- Push key in a child's remote; it passes a thumb's press to a rubber dome.
- Datum: inner surface of the remote's face, on the key's centre; outward is plus.
- The face is 2.1 mm thick. Its opening is 10 x 2.8 mm with rounded corners.
- The dome's top is flat, 4.2 mm across, at −2.55 mm. It gives way by 0.8 mm at about 1.5 N, and also pushes the key back.
- The next key is 12.3 mm away along the long side.
- The key must not fall out, and must still be felt above the face when fully pressed.
- Four in each remote, so 400,000 a year.

The cap is 9.5 x 2.3 mm, which leaves 0.25 mm all round in the opening. It stands 1.8 mm proud; after 0.8 mm of travel 1.0 mm is still there to feel. Its top edge is rounded by 0.4 mm.

A flange 1 mm thick and 0.9 mm wider on every side lies behind the face, so the key cannot come out forward. At 11.3 mm long it clears its neighbour by 1 mm.

From the flange a round plunger, 3.2 mm across, reaches back to the dome and rests within its flat top. A 1.2 mm bore makes its wall 1.0 mm thick, so that no lump forms behind the cap.

ABS is hard enough for a thumb and takes colour right through. Injection moulding forms cap, flange and plunger at once, and a mould pays at 400,000 a year.

The part in CadQuery (millimetres):

```python
"""Slim key. z points outward, and the inner surface of the remote's face lies at z = 7.4."""

import cadquery as cq

DRAFT = 1  # outer walls, degrees
BOARD_T = 1.2
PAD_FACE = 9.5
PAD_FACE_WALL = 2.1
SLIM_KEY = (9.5, 2.3)
KEY_PROUD = 1.8
KEY_FLANGE = 1
PAD_BOARD_Z = 0.25
DOME_H = 3.4

PAD_INNER = PAD_FACE - PAD_FACE_WALL
MAT_Z = PAD_BOARD_Z + BOARD_T


def slim_outline(grow=0.0):
    return (
        cq.Sketch()
        .rect(SLIM_KEY[0] + 2 * grow, SLIM_KEY[1] + 2 * grow)
        .vertices()
        .fillet(0.5 + grow)
        .reset()
    )


flange_z, dome_top, root = PAD_INNER - KEY_FLANGE, MAT_Z + DOME_H, PAD_INNER - 0.5

flange = (
    cq.Workplane("XY")
    .workplane(offset=flange_z)
    .placeSketch(slim_outline(0.9))
    .extrude(KEY_FLANGE)
)

# A face raised with draft, its top edge rounded.
cushion = (
    cq.Workplane("XY")
    .workplane(offset=PAD_INNER)
    .placeSketch(slim_outline())
    .extrude(PAD_FACE_WALL + KEY_PROUD, taper=DRAFT)
    .faces(">Z")
    .edges()
    .fillet(0.4)
)

plunger = (
    cq.Workplane("XZ")
    .polyline([(0.6, dome_top), (1.6, dome_top), (1.65, root), (0.6, root)])
    .close()
    .revolve(360, (0, 0, 0), (0, 1, 0))
)

result = flange.union(cushion).union(plunger)
```
